- Free-running gear between two racks that move opposite ways; it keeps a gripper's jaws centred. 3,000 a year.
- Datum: its own axis, and the pocket floor Z = 0.
- Racks on opposite sides, half a turn apart and identical: 12 mm round rods with their axes 16 mm from the gear's and 5.5 mm above the pocket floor, pitch 3.927 mm, 25° pressure angle, reference line 11.625 mm from the gear's axis, crests at 10.375 mm.
- Axle: hardened pin, 8.01 mm.
- Pocket: 26 mm diameter, 11.3 mm high under its cover. The gear drops in from above, between racks already in place.
- Usually unloaded. If one jaw is blocked, each rack pushes with up to 393 N.
- Turns 127° each way at up to 1,600°/s, and is never regreased.
- The jaws should centre within 0.2 mm.

Short swings and no regreasing suit an oil-filled sintered bronze gear. Pressing forms teeth and bore together; sintering, sizing and filling with oil follow. Nothing cuts the bore, so its pores stay open. It is 8.04 mm, which gives 0.03 mm of play on the axle.

The racks fix module 1.25. I use 18 teeth: an even number suits two racks half a turn apart. A shift of +0.3 brings the gear out to the racks' reference line and thickens the teeth. The tips measure 25.75 mm, just inside the pocket.

At 393 N the root stress is 393 / (11 x 1.25 x 0.45) = 64 MPa, helped by full round roots. The flanks are worse off. I estimate 490 MPa there, on the 6.8 mm of width that a round rack offers, at which the bronze beds in, so a blocked jaw should stay the exception.

The teeth are 0.05 mm thin for backlash, which moves the centre by 0.025 mm either way. Their ends are chamfered 0.7 x 0.4 mm, so that the gear finds both racks as it drops in.

CAD program (CadQuery, mm):

```python
"""Pinion."""

import math
import cadquery as cq

LEAD = 0.3  # chamfer at the bore's ends
MODULE, TEETH, PRESSURE_ANGLE, SHIFT, PINION_W = 1.25, 18, 25, 0.3, 11
THINNED = 0.04 * MODULE  # the backlash, all taken off the pinion
PITCH_R = MODULE * TEETH / 2
TIP_R, FOOT_R = PITCH_R + (SHIFT + 1) * MODULE, PITCH_R + (SHIFT - 1.25) * MODULE
FOOT_ROUND = 0.3 * MODULE  # height of the root's round
TOOTH_PITCH = math.pi * MODULE
PINION_BORE = 8.04
POCKET_D = 26
TIP_LEAD, TIP_DROP, TIP_LAND = 0.7, 0.4, 0.2  # the teeth's ends lead into the racks


def pinion_outline():
    """Involute teeth with full round roots, one tooth on +X."""
    alpha = math.radians(PRESSURE_ANGLE)
    base, start = PITCH_R * math.cos(alpha), FOOT_R + FOOT_ROUND
    thick = TOOTH_PITCH / 2 + 2 * SHIFT * MODULE * math.tan(alpha) - THINNED

    def at(r, tooth, angle=0):
        return r * math.cos(tooth * math.tau / TEETH + angle), r * math.sin(tooth * math.tau / TEETH + angle)

    def flank(r, tooth, side):
        roll = math.acos(base / r)
        return at(r, tooth, side * (thick / (2 * PITCH_R) + math.tan(alpha) - alpha - math.tan(roll) + roll))

    radii = [start + (TIP_R - start) * k / 6 for k in range(7)]
    outline = cq.Workplane("XY").moveTo(*flank(start, 0, -1))
    for k in range(TEETH):
        outline = (
            outline.spline([flank(r, k, -1) for r in radii[1:]], includeCurrent=True)
            .threePointArc(at(TIP_R, k), flank(TIP_R, k, 1))
            .spline([flank(r, k, 1) for r in radii[-2::-1]], includeCurrent=True)
            .threePointArc(at(FOOT_R, k + 0.5), flank(start, k + 1, -1))
        )
    return outline.close()


land, bore_land = TIP_R - TIP_LAND, PINION_BORE / 2 + TIP_LAND
pinion = pinion_outline().moveTo(0, 0).circle(PINION_BORE / 2).extrude(PINION_W)
for z, way in (0, 1), (PINION_W, -1):
    tip_lead = (
        cq.Workplane("XZ")
        .polyline([(land - TIP_LEAD, z), (POCKET_D, z), (POCKET_D, z + way * TIP_DROP), (land, z + way * TIP_DROP)])
        .close()
        .revolve(360, (0, 0), (0, 1))
    )
    bore_lead = (
        cq.Workplane("XZ")
        .polyline([(0, z), (bore_land + LEAD, z), (bore_land, z + way * LEAD), (0, z + way * LEAD)])
        .close()
        .revolve(360, (0, 0), (0, 1))
    )
    pinion = pinion.cut(tip_lead).cut(bore_lead)

result = pinion
```
